- Leads steam from a solenoid valve up to an autoclave's chamber, 300 a year.
- Datum: the chamber's upright axis, and heights from the floor. Directions are as seen from behind the machine.
- Chamber end: a 10.2 mm hole in the 3 mm 316L shell, outside radius 203 mm, at a height of 722 mm. It points out horizontally, 30° to the right of straight back. The joint is welded, and nothing may stick out into the chamber.
- Valve end: a compression fitting for 10 mm tube, 10 mm deep. Its mouth faces the chamber, 135 mm right of the axis, 280 mm behind it and 400 mm up. The nut needs straight tube in front of it.
- Felt insulation surrounds the shell out to radius 233 mm, between heights of 360 and 700 mm.
- Flow: steam from a 2.8 kW heater, about 1.3 g/s, at up to 2.4 bar gauge and 138 °C.

One length of 10 × 1.5 mm 316L tube with two bends does the job, with no joint between shell and valve. The grade matches the shell it is welded to.

From the chamber the tube runs out to radius 270 mm before it turns down, which leaves 32 mm between tube and felt. At 30° off straight back, that radius puts the drop exactly 135 mm right of the axis, in line with the valve. The tube falls 322 mm and turns towards the valve, so the second bend is turned 30° from the first.

Both bends have a mean radius of 20 mm, twice the tube's diameter. About 26 mm of straight tube is left in front of the valve for its nut. The upper end finishes level with the inside of the shell.

The bore is 7 mm. At 2.4 bar steam weighs about 1.85 kg/m³, so 1.3 g/s moves at 0.0013 / (1.85 × 38.5 × 10⁻⁶) = 18 m/s, a moderate speed for steam.

The model, in build123d:

```python
"""Steam pipe. The origin is the middle of its chamber end, 200 mm from the chamber's axis and 722 mm above the floor; x points right, y to the machine's front and z up."""

from math import cos, radians, sin, sqrt, tan
from build123d import *

SKIRT = 65
PANEL_T = 1.2
BASE_T = 3
BASE_Z = SKIRT + PANEL_T
FLOOR = BASE_Z + BASE_T
STRIP_X = 258
GAUGE_Z = 595
BARB_Z = 215
PUMP_WATER_Z, DRAIN_Z, FEED_Z, WATER_IN_Z, CAP_Z = 159, 104, 298, 208, 116
SHANK = 34
AXIS_Y, BORE_R, WALL = 490, 200, 3
SHELL_R = BORE_R + WALL
SHELL_Z = 305
CROWN_R, KNUCKLE_R, DISH_SKIRT = 400, 40, 10  # torispherical end
DISH_H = CROWN_R - sqrt((CROWN_R - KNUCKLE_R) ** 2 - (BORE_R - KNUCKLE_R) ** 2) + DISH_SKIRT
DISH_Z = SHELL_Z - DISH_H
NOZZLE_Z, BOSS_H = 722, 22
BOSS_ANGLES, STEAM_ANGLE, AIR_ANGLE, GAUGE_ANGLE = (-90, -75, -105, -45), -60, -120, -135
PIPE_D, PIPE_WALL, PIPE_BEND, SOCKET_DEPTH, LINK = 10, 1.5, 20, 10, 45
PORT_Y = SHANK - SOCKET_DEPTH
BOILER_X = 135
BOILER_Z = 205
BOILER_D = 114.3
BOILER_IN = BOILER_D / 2 - WALL
RISER_Y = 120
BLOWDOWN_Y = 140
FEED_Y = 160
RELIEF_Y = 270
VALVE_Y, VALVE_Z, DRAIN_VALVE_Y, DRAIN_X, FEED_VALVE_X = 185, 400, 338, -200, 197
PUMP_AT, COMPRESSOR_AT, CONDENSER_AT = (-105, 250), (10, 160), (-230, 218)
CONDENSER_LEN = 140
CONDENSER_Y = CONDENSER_AT[1] - CONDENSER_LEN / 2 + SOCKET_DEPTH
TEE_X, TEE_Y, RING_PORT, BLOW_OFF_AT = -175, 65, (-148, 170, 200), (230, 300)


def polar(r, angle, z=0):
    """A point about the chamber's axis."""
    return (r * cos(radians(angle)), AXIS_Y + r * sin(radians(angle)), z)


def downpipe(angle):
    x, y, _ = polar(2 * BOILER_X, angle)
    return [polar(BORE_R, angle, NOZZLE_Z), (x, y, NOZZLE_Z), (x, y, VALVE_Z), (x, VALVE_Y + 15, VALVE_Z)]


PIPES = {
    "Steam pipe": downpipe(STEAM_ANGLE),
    "Air pipe": downpipe(AIR_ANGLE),
    "Gauge pipe": [polar(BORE_R, GAUGE_ANGLE, NOZZLE_Z), polar(STRIP_X * sqrt(2), GAUGE_ANGLE, NOZZLE_Z), (-STRIP_X, 150, GAUGE_Z), (-STRIP_X, PORT_Y, GAUGE_Z)],
    "Drain pipe": [(0, AXIS_Y, DISH_Z), (0, AXIS_Y, PUMP_WATER_Z), (DRAIN_X, 420, PUMP_WATER_Z), (DRAIN_X, DRAIN_VALVE_Y + 15, PUMP_WATER_Z)],
    "Riser pipe": [(BOILER_X, RISER_Y, BOILER_Z + BOILER_IN), (BOILER_X, RISER_Y, VALVE_Z), (BOILER_X, VALVE_Y - 15, VALVE_Z)],
    "Feed pipe": [(BOILER_X, FEED_Y, BOILER_Z + BOILER_IN), (BOILER_X, FEED_Y, FEED_Z), (FEED_VALVE_X - 15, FEED_Y, FEED_Z)],
    "Delivery pipe": [(FEED_VALVE_X + 15, FEED_Y, FEED_Z), (STRIP_X, FEED_Y, FEED_Z), (STRIP_X, PORT_Y + LINK + 50, FEED_Z)],
    "Blowoff pipe": [(BOILER_X, RELIEF_Y, BOILER_Z + BOILER_D / 2 + BOSS_H + 45), (BOILER_X, RELIEF_Y, 372), (*BLOW_OFF_AT, 372), (*BLOW_OFF_AT, SKIRT - 10)],
    "Blowdown pipe": [(BOILER_X, BLOWDOWN_Y, BOILER_Z - BOILER_IN), (BOILER_X, BLOWDOWN_Y, CAP_Z), (STRIP_X, BLOWDOWN_Y, CAP_Z), (STRIP_X, PORT_Y, CAP_Z)],
    "Suction pipe": [(DRAIN_X, CONDENSER_Y, PUMP_WATER_Z), (DRAIN_X, 95, PUMP_WATER_Z), (PUMP_AT[0], 95, PUMP_WATER_Z), (PUMP_AT[0], 140, PUMP_WATER_Z)],
    "Ring water pipe": [(-STRIP_X, DRAIN_VALVE_Y + 15, PUMP_WATER_Z), (-STRIP_X, 395, PUMP_WATER_Z), (RING_PORT[0], 395, RING_PORT[2]), RING_PORT],
    "Discharge pipe": [(PUMP_AT[0], 140, DRAIN_Z), (PUMP_AT[0], TEE_Y, DRAIN_Z), (TEE_X + 15, TEE_Y, DRAIN_Z)],
    "Outfall pipe": [(TEE_X - 15, TEE_Y, DRAIN_Z), (-STRIP_X, TEE_Y, DRAIN_Z), (-STRIP_X, PORT_Y, DRAIN_Z)],
    "Compressor pipe": [(-BOILER_X, 95, VALVE_Z), (-BOILER_X, 55, VALVE_Z), (COMPRESSOR_AT[0], 55, FLOOR + 100), (COMPRESSOR_AT[0], 100, FLOOR + 100)],
    "Relief pipe": [polar(SHELL_R + BOSS_H + 45, BOSS_ANGLES[0], NOZZLE_Z), (0, 160, NOZZLE_Z), (-215, 100, NOZZLE_Z), (-STRIP_X, 90, BARB_Z), (-STRIP_X, PORT_Y, BARB_Z)],
    "Water inlet pipe": [(STRIP_X, PORT_Y, WATER_IN_Z), (STRIP_X, VALVE_Y - 15, WATER_IN_Z)],
    "Condenser pipe": [(-STRIP_X, PORT_Y, PUMP_WATER_Z), (-STRIP_X, CONDENSER_Y, PUMP_WATER_Z)],
    "Link pipe": [(0, 0, 0), (0, LINK, 0)],
}


def rounded(points, closed=False):
    """A wire through (corner, radius) pairs."""
    runs = []
    for k, (b, r) in enumerate(points):
        if not r:
            runs.append([b])
            continue
        u, v = (points[k - 1][0] - b).normalized(), (points[(k + 1) % len(points)][0] - b).normalized()
        half = radians(u.get_angle(v)) / 2
        runs.append([b + u * r / tan(half), b + (u + v).normalized() * r * (1 / sin(half) - 1), b + v * r / tan(half)])
    edges = []
    for run, after in zip(runs, runs[1:] + runs[:closed]):
        edges += [Edge.make_three_point_arc(*run)] if len(run) > 1 else []
        edges.append(Edge.make_line(run[-1], after[0]))
    return Wire(edges)


def route(points, r):
    return rounded([(Vector(p), r * (0 < k < len(points) - 1)) for k, p in enumerate(points)])


def swept(path, d, wall=0):
    """Wire, or tube with that wall, along a path."""
    section = Face(Wire.make_circle(d / 2), [Wire.make_circle(d / 2 - wall)] if wall else [])
    ends = [Plane(path @ k, z_dir=path % k) * section for k in (0, 1)]
    if not wall:
        return Solid.sweep(ends[0], path)
    return Solid(Shell(ends + [face for wire in ends[0].wires() for face in Shell.sweep(wire, path).faces()]))


name = "Steam pipe"

result = swept(route([Vector(p) - PIPES[name][0] for p in PIPES[name]], PIPE_BEND), PIPE_D, PIPE_WALL)
```
